Bar grating fills a six-sided opening in the welded base of a subsea rig. The cut ends of its bars need a border that ties them together and joins them to the base.

- Opening, in mm from the frame's inner corner: (0, 0), (310, 0), (487, 307), (252, 443), (360, 631), (0, 839). The corner at (252, 443) points into the opening.
- The walls are box tubes 100 mm high with 10 mm corner radii.
- The grating's bars are 25 mm deep and 5 mm thick, and their tops lie 1 mm below the tubes' tops.
- Load: a person standing on the grating, 1 kN.
- Welded to tubes and grating, then painted. Sea water.
- Six a year, from stock up to 6 m long.

Six separate strips would need six corner welds and careful fitting. One flat bar, about 2.4 m long, goes right round and needs a single joint.

I use S355 flat, 25 × 5 mm. It is as deep as the grating, so every bar end can be welded over its full height, and its lower part lies flat on the tube walls beneath their rounded corners.

The bar is bent the easy way at five corners, all in the same direction, on a centre-line radius of 8 mm. That is 5.5 mm inside and stretches the outer face by 31%, too tight for 5 mm S355 when cold, which wants about 8 mm inside, so each corner is bent at red heat. The sixth corner points inward and would need a bend the other way, so the two ends meet there. One end stops 3 mm short of the other's side, and the weld fills that gap.

The part in CadQuery (millimetres):

```python
"""Edge band, with z up.

The origin is the middle of the square frame, at half the bar's depth. The frame's inner corner, from which
the opening is measured, lies at (660, -660); the opening's first coordinate runs to -x, its second to +y.
"""

import math
import cadquery as cq

FRAME = 1420
TUBE_W = 50
INSIDE = FRAME / 2 - TUBE_W
SKEW = 30
BEAM_OUT = (150, -210)
CROSS_BEAM_AT = -52
PAD_BEAM_AT = (220, 367)
GRATE_H = 25
GRATE_T = 5
GRATE_BEND = 8
GRATE_BUTT = 3


def sin(a):
    return math.sin(math.radians(a))


def cos(a):
    return math.cos(math.radians(a))


def plan(across=None, out=None, x=None, y=None):
    """The point where two lines cross; across and out are x and -y, turned by SKEW degrees."""
    rows = ((across, cos(SKEW), sin(SKEW)), (out, sin(SKEW), -cos(SKEW)), (x, 1, 0), (y, 0, 1))
    (p, a, b), (q, c, d) = [row for row in rows if row[0] is not None]
    return (p * d - b * q) / (a * d - b * c), (a * q - p * c) / (a * d - b * c)


def grating_corners(inset):
    """Clockwise from above round the opening between the tubes, from the corner that points into it."""
    left, right, rear, step = (at + TUBE_W / 2 + inset for at in (CROSS_BEAM_AT, PAD_BEAM_AT[0], BEAM_OUT[0], PAD_BEAM_AT[1]))
    return [plan(right, step), plan(right, rear), plan(out=rear, x=INSIDE - inset), (INSIDE - inset, inset - INSIDE), plan(left, y=inset - INSIDE), plan(left, step)]


PAD_CORNER = [at + TUBE_W / 2 for at in PAD_BEAM_AT]
OUTER_BENDS = grating_corners(0)[1:]
INNER_BENDS = grating_corners(GRATE_T)[1:]
EDGE_BAND_OUTLINE = [
    plan(PAD_CORNER[0], PAD_CORNER[1] + GRATE_T),
    *OUTER_BENDS,
    plan(PAD_CORNER[0] - GRATE_BUTT, PAD_CORNER[1]),
    plan(PAD_CORNER[0] - GRATE_BUTT, PAD_CORNER[1] + GRATE_T),
    *reversed(INNER_BENDS),
    plan(PAD_CORNER[0] + GRATE_T, PAD_CORNER[1] + GRATE_T),
]

# one flat bar bent round the grating; its ends meet at the corner that points into the opening
band = cq.Workplane("XY").polyline(EDGE_BAND_OUTLINE).close().extrude(GRATE_H / 2, both=True)

# the inside of the bends goes first: at the sharpest bend the outer radius would cut through the bare inner corner
for bends, radius in ((INNER_BENDS, GRATE_BEND - GRATE_T / 2), (OUTER_BENDS, GRATE_BEND + GRATE_T / 2)):
    band = (
        band.edges("|Z")
        .filter(lambda e: any(math.hypot(e.Center().x - x, e.Center().y - y) < 0.01 for x, y in bends))
        .fillet(radius)
    )

result = band
```
